This part joins the front axle's frame to the chassis, so that the whole axle can be taken off. Heights are from the ground, widths from the centre line. It lies flat on the chassis front wall, which is 12 mm thick, is flat from 160 mm, where its bend up from the floor ends, to its top edge at 398 mm, and has 476 mm between the side plates. Six M16 × 30 screws come through the wall from inside, at ±183 mm and heights of 225, 295 and 365 mm; two 12 mm dowels sit at ±183 mm, 260 mm high. The frame's two upright cheeks, 25 mm thick, meet its front with outer faces at ±160 mm. The traction motor, 124 mm across with its axis at 275 mm, passes through and slides 50 mm to each side; its cables leave upward. The axle pushes up with at most 26 kN, 235 mm ahead of the wall. 120 a year.

The motor decides the shape. Sliding 50 mm each way it sweeps ±112 mm and comes down to 213 mm. I cut a notch ±122 mm wide with its sill at 205 mm, open at the top for the cables. A U remains, with legs 83 mm wide and a 45 mm sill joining them, within ±205 mm.

The plate is 20 mm S355, laser-cut, then drilled, tapped and reamed. The screws have 18 mm left after the wall, and that length of M16 thread fits in the plate.

The axle's push makes 26 kN × 0.235 m = 6.1 kN·m, which opens the joint at the bottom. Turning about the wall's top edge, the lowest screws take about 13 kN each, little for an M16. The dowels bring the axle back to the same place after removal.

CAD program (OpenSCAD, mm):

```openscad
// Nose flange.

$fn = 96;

small_dowel = 12;
tub_front_z = 398;
// half width and sill of the traction motor's way
motor_notch = 122;
motor_notch_z = 205;
motor_notch_r = 30;
nose_flange_t = 20;
nose_flange_half = 205;
nose_flange_z = 160;
nose_screws = [for (s = [-1, 1], z = [225, 295, 365]) [s * 183, z]];
nose_dowels = [for (s = [-1, 1]) [s * 183, 260]];

eps = 1;

module holes(d, points) {
    for (p = points)
        translate([p[0], p[1], -eps])
            cylinder(d = d, h = nose_flange_t + 2 * eps);
}

// centred on x, from y = 0 up
module rounded_rectangle(width, height, r) {
    translate([-width / 2 + r, r])
        offset(r = r)
            square([width - 2 * r, height - 2 * r]);
}

difference() {
    linear_extrude(height = nose_flange_t)
        translate([0, nose_flange_z])
            rounded_rectangle(2 * nose_flange_half, tub_front_z - nose_flange_z, 10);

    translate([0, motor_notch_z, -eps])
        linear_extrude(height = nose_flange_t + 2 * eps)
            rounded_rectangle(2 * motor_notch, 2 * (tub_front_z - motor_notch_z), motor_notch_r);

    holes(16, nose_screws);
    holes(small_dowel, nose_dowels);
}
```
